- Two of these hold a 1.7 kg lithium pack down on the floor of a small rescue robot.
- Datum: the floor's upper face, on the pack's centre line.
- The pack is 78 mm wide and 62 mm high. It lies on a 3 mm foam pad, and another 3 mm pad goes between pack and strap. Together the pads should be squeezed by 1 mm.
- M4 studs stand 51 mm either side of the centre line and rise 8 mm.
- Leads pass on both sides, no nearer than 50 mm to the centre line, from 50 mm above the floor.
- Worst load: the robot lies on its roof and is knocked, which puts 21 N on each strap.
- Dry, inside a sealed body. 40 a year.

A top hat in 1.5 mm 5052 does this with four bends and no joint. It is laser cut 25 mm wide and folded feet first.

The height follows from the stack: 3 + 62 + 3 - 1 = 67 mm under the top. The legs stand 80 mm apart inside, which leaves 1 mm each side of the pack. Their outer faces are 41.5 mm from the centre, clear of the leads.

The feet reach out to 58.5 mm, so each 4.5 mm hole has over 5 mm of metal outside it and the nut sits clear of the bend. Strap and lock nut take 6.5 of the stud's 8 mm.

With 21 N in the middle of an 80 mm span, the top sees 420 N mm / 9.4 mm³ = 45 MPa, about a quarter of yield.

The part in CadQuery (millimetres):

```python
"""Battery strap."""

import cadquery as cq

THIN = 1.5
CLEAR = {2.5: 2.9, 3: 3.4, 4: 4.5, 5: 5.5, 6: 6.6, 8: 9}  # screw: clearance hole
BATTERY = (200, 78, 62)
PAD, PAD_SQUEEZE = 3, 1
STRAP_W = 25
STRAP_INSIDE = 80
STRAP_FOOT = 17
STUD_Y = 51
STRAP_H = BATTERY[2] + 2 * PAD - PAD_SQUEEZE

t, y, high = THIN, STRAP_INSIDE / 2 - THIN, STRAP_H
inside = STRAP_INSIDE / 2
outside = inside + t
foot_end = outside + STRAP_FOOT

strap = (
    cq.Workplane("YZ")
    .moveTo(0, high)
    .lineTo(y, high)
    .tangentArcPoint((inside, high - t), relative=False)
    .lineTo(inside, 2 * t)
    .tangentArcPoint((inside + 2 * t, 0), relative=False)
    .lineTo(foot_end, 0)
    .lineTo(foot_end, t)
    .lineTo(inside + 2 * t, t)
    .tangentArcPoint((outside, 2 * t), relative=False)
    .lineTo(outside, high - t)
    .tangentArcPoint((y, high + t), relative=False)
    .lineTo(0, high + t)
    .close()
    .extrude(STRAP_W / 2, both=True)
    .mirror("XZ", union=True)
)

strap = (
    strap.copyWorkplane(cq.Workplane("XY"))
    .pushPoints([(0, STUD_Y), (0, -STUD_Y)])
    .circle(CLEAR[4] / 2)
    .cutBlind(2 * t)
)

result = strap
```
